A toy's clear globe is held out in front of a rear column, and this part joins the two, 50,000 a year; heights are from the table, plan positions from the globe's axis, y forward. The globe (radius 113, centre at 236) has a rounded-square foot 166.6 across that ends at height 149.5 and should be hidden, and the deck inside it has 6 mm screw bosses ending at 139 over (±40, 58) and (±56, −46). The column's top lies at 112.5, 98 wide from y −40 to −71.5, with screw holes at (±36, −49) and (±24, −62) and a 20 mm cable way at (0, −55); a speaker, 57 across and 14 high, speaks downward at (−6, 42) under a clamp screwed 34 to each side at height 131.85, and a child may lean on the globe with 110 N.

The load and about 10 N of weight stand 40 mm in front of the column, so the joint sees 120 × 40 = 4.8 N·m and each rear screw about 94 N. A flat plate would sag there. I make a cup instead, 173 mm across with 2.5 mm walls, moulded in ABS.

Two cross walls, one to each side of the middle, stand over the column's front edge, and ribs at x ±19.2 and ±29 flank the rear screws. Eight more ribs end at height 149.5 and carry the globe's foot.

The rim follows the sphere, 45.5 mm above the underside at the middle of each side and about 58 mm at the corners, so the line between collar and globe looks even.

The deck's screws enter from below through sunk wells, with their heads seated at 136.5. The speaker drops into a ring over 61 holes of 4 mm, with a post on each side for its clamp.

CAD program (CadQuery, mm):

```python
"""Collar."""

import math
import cadquery as cq

WALL = 2.5  # housings
DRAFT = 0.7
BORE_DRAFT = 0.55
BIG, SMALL = 3.0, 2.6  # tapping screws in housings and in mechanisms
PILOT = {BIG: 2.4, SMALL: 2.05}
CLEAR = {BIG: 3.3, SMALL: 2.9}
BOSS = {BIG: 6.0, SMALL: 5.2}
WELL = {BIG: 6.6, SMALL: 5.8}
WELL_WALL = 1.5
LEAD_IN = 0.4
HEIGHT = 349
GLOBE_R = 113
GLOBE_Z = HEIGHT - GLOBE_R
FOOT_Z = 149.5
COLLAR_HALF, COLLAR_FULL, COLLAR_Z, COLLAR_EDGE, COLLAR_LEAN, RIM_DROP = 86.5, 2.9, 112.5, 5, 1.5, 2.4
DECK_SCREWS, DECK_BOSS_Z = [(40, 58), (-40, 58), (56, -46), (-56, -46)], 139
COLUMN_FRONT = -40
COLUMN_SCREWS = [(36, -49), (-36, -49), (24, -62), (-24, -62)]
BRACE_X = (19.2, 29)
BRACE_THICK = 1.2
BRACE_Z = 138.5
DUCT, DUCT_D = (0, -55), 20  # cable way
SPEAKER, SPEAKER_D, SPEAKER_Z, SPEAKER_HIGH = (-6, 42), 57, 116.5, 14  # speaks down through the collar's floor
GRILLE_HOLE = 4
GRILLE_PITCH = 6
CLAMP_SPAN = 68
PAD_SQUEEZED = 1.35
CLAMP_Z = SPEAKER_Z + SPEAKER_HIGH + PAD_SQUEEZED


def polar(r, angle):
    return r * math.cos(math.radians(angle)), r * math.sin(math.radians(angle))


def placed(at, places):
    return [(at[0] + x, at[1] + y) for x, y in places]


def lean(height, angle=DRAFT):
    return height * math.tan(math.radians(angle))


def brick(xs, ys, root, tip, taper=DRAFT):
    """A rib, xs by ys at its tip and wider toward its root."""
    (x0, x1), (y0, y1) = sorted(xs), sorted(ys)
    grow = lean(tip - root, taper)
    return (
        cq.Workplane("XY", origin=((x0 + x1) / 2, (y0 + y1) / 2, root))
        .rect(x1 - x0 + 2 * grow, y1 - y0 + 2 * grow)
        .extrude(tip - root, taper=taper)
    )


def posts(places, d, root, tip, taper=DRAFT):
    """Round posts or core pins, d across at the tip and wider toward the root."""
    long = abs(tip - root)
    peg = cq.Solid.makeCone(d / 2 + lean(long, taper), d / 2, long, dir=cq.Vector(0, 0, tip - root))
    return cq.Workplane("XY", origin=(0, 0, root)).pushPoints(places).eachpoint(lambda loc: peg.moved(loc), True)


def holes(places, d, start, end):
    return cq.Workplane("XY", origin=(0, 0, start)).pushPoints(places).circle(d / 2).extrude(end - start)


def bores(places, d, mouth, end):
    """Cored holes, d across at the mouth and narrower toward the end."""
    return posts(places, d - 2 * lean(abs(end - mouth), BORE_DRAFT), mouth, end, BORE_DRAFT)


def lead_ins(places, d, face, toward, size=LEAD_IN):
    """Chamfers the mouths of holes that run from a face toward a depth."""
    return posts(places, d - 0.1, face, face + math.copysign(size + 0.05, toward - face), 45)


def ring(points, parts=8):
    """A smooth closed outline through the points, in equal parts."""
    p, step = [cq.Vector(*q) for q in points], len(points) // parts

    def at(k):
        return p[k % len(p)]

    def way(k):
        return ((at(k + 1) - at(k - 1)) * 8 - at(k + 2) + at(k - 2)) / 12

    return cq.Wire.assembleEdges([
        cq.Edge.makeSpline(
            [at(k + j) for j in range(step + 1)],
            tangents=[way(k), way(k + step)],
            parameters=list(range(step + 1)),
            scale=False,
        )
        for k in range(0, len(p), step)
    ])


def skin(*bands):
    """A solid whose side is lofted band by band through closed outlines; the first and the last outline are flat."""
    faces = []
    for band in bands:
        loft = cq.Solid.makeLoft(band, len(band) == 2)
        faces += [face for face in loft.Faces() if face.geomType() != "PLANE"]  # the side without its ends
    ends = [cq.Face.makeFromWires(bands[0][0]), cq.Face.makeFromWires(bands[-1][-1])]
    return cq.Workplane(obj=cq.Solid.makeSolid(cq.Shell.makeShell(faces + ends)))


def squircle(half, full, count=56):
    """A rounded square in plan. full: 2 is an ellipse."""
    points = []
    for k in range(count):
        c, s = polar(1, 360 * k / count + 90)
        r = (abs(c / half) ** full + abs(s / half) ** full) ** (-1 / full)
        points.append((r * c, r * s))
    return points


def level(points, z):
    return ring([(x, y, z) for x, y in points])


def quarter(r, turn=90, steps=5):
    """Steps along an edge radius: how far in from the wall, and how far along it."""
    return [(r - polar(r, turn * k / steps)[0], polar(r, turn * k / steps)[1]) for k in range(steps + 1)]


def collar_plan(inset):
    return squircle(COLLAR_HALF - inset, COLLAR_FULL)


def collar_rim(inset, rise=0):
    """The rim follows the globe: low at the middle of each side, high at the corners."""
    heights = [GLOBE_Z - math.sqrt(GLOBE_R ** 2 - x * x - y * y) - RIM_DROP for x, y in collar_plan(WALL)]
    return ring([(x, y, z + rise) for (x, y), z in zip(collar_plan(inset), heights)])


CLAMP_SCREWS = placed(SPEAKER, [(-CLAMP_SPAN / 2, 0), (CLAMP_SPAN / 2, 0)])

floor = COLLAR_Z + WALL
outer = [level(collar_plan(COLLAR_LEAN + a), COLLAR_Z + COLLAR_EDGE - b) for a, b in quarter(COLLAR_EDGE)[::-1]]
bead = [collar_rim(a, b - WALL / 2) for a, b in quarter(WALL / 2, 180, 6)]
inner = [level(collar_plan(COLLAR_LEAN + WALL + a), COLLAR_Z + COLLAR_EDGE - b) for a, b in quarter(COLLAR_EDGE - WALL)]
part = skin(outer, [outer[-1], bead[0]], bead, [bead[-1], inner[0]], inner)

middle = level(collar_plan(COLLAR_LEAN + 1.2), floor + 2)
within = skin(
    [level(collar_plan(COLLAR_LEAN + 3.2), floor - 0.5), middle],
    [middle, level(collar_plan(1.4), FOOT_Z + 1)],
)

for angle, half in ((0, 22), (90, 22), (180, 22), (270, 10)):  # ribs under the globe's foot
    for y in (-half, half):
        rib = brick((COLLAR_HALF - 9, COLLAR_HALF), (y - 0.6, y + 0.6), floor - 1, FOOT_Z, 0.5)
        part = part.union(rib.rotate((0, 0, 0), (0, 0, 1), angle).intersect(within))

front = COLUMN_FRONT - WALL / 2
rise = FOOT_Z + 1 - BRACE_Z
notch = (
    cq.Workplane("XZ", origin=(0, front, 0))
    .polyline([(-62, BRACE_Z), (62, BRACE_Z), (62 + rise, FOOT_Z + 1), (-62 - rise, FOOT_Z + 1)])
    .close()
    .extrude(5, both=True)
)
for side in (-1, 1):  # walls that carry the overhang into the column
    wall = brick(
        (side * (BRACE_X[0] - BRACE_THICK), side * COLLAR_HALF),
        (front - BRACE_THICK / 2, front + BRACE_THICK / 2),
        floor - 1,
        FOOT_Z,
        0.5,
    )
    part = part.union(wall.cut(notch).intersect(within))  # its end rises under the globe's foot
    for x in BRACE_X:
        brace = brick(
            (side * x - BRACE_THICK / 2, side * x + BRACE_THICK / 2),
            (-COLLAR_HALF, front),
            floor - 1,
            BRACE_Z - 1,
            0.5,
        )
        part = part.union(brace.intersect(within))

part = (
    part.union(posts(DECK_SCREWS, WELL[BIG] + 2 * WELL_WALL, floor, DECK_BOSS_Z))
    .cut(posts(DECK_SCREWS, WELL[BIG], COLLAR_Z, DECK_BOSS_Z - WALL))
    .cut(holes(DECK_SCREWS, CLEAR[BIG], DECK_BOSS_Z - WALL, DECK_BOSS_Z))
    .cut(holes(COLUMN_SCREWS, CLEAR[BIG], COLLAR_Z, floor))
    .cut(holes([DUCT], DUCT_D, COLLAR_Z, floor))
)

# Seat, grille and clamp bosses of the speaker
grille = placed(SPEAKER, [polar(GRILLE_PITCH * n, 60 * k / n) for n in (1, 2, 3, 4) for k in range(6 * n)] + [(0, 0)])
part = (
    part.union(posts([SPEAKER], SPEAKER_D + 3.4, floor, SPEAKER_Z + 2))
    .cut(posts([SPEAKER], SPEAKER_D + 0.4, SPEAKER_Z + 2, SPEAKER_Z))
    .cut(posts([SPEAKER], SPEAKER_D - 3, SPEAKER_Z, floor))
    .cut(holes(grille, GRILLE_HOLE, COLLAR_Z, floor))
    .union(posts(CLAMP_SCREWS, BOSS[SMALL], floor, CLAMP_Z))
    .cut(bores(CLAMP_SCREWS, PILOT[SMALL], CLAMP_Z, floor))
    .cut(lead_ins(CLAMP_SCREWS, PILOT[SMALL], CLAMP_Z, floor))
)

result = part
```
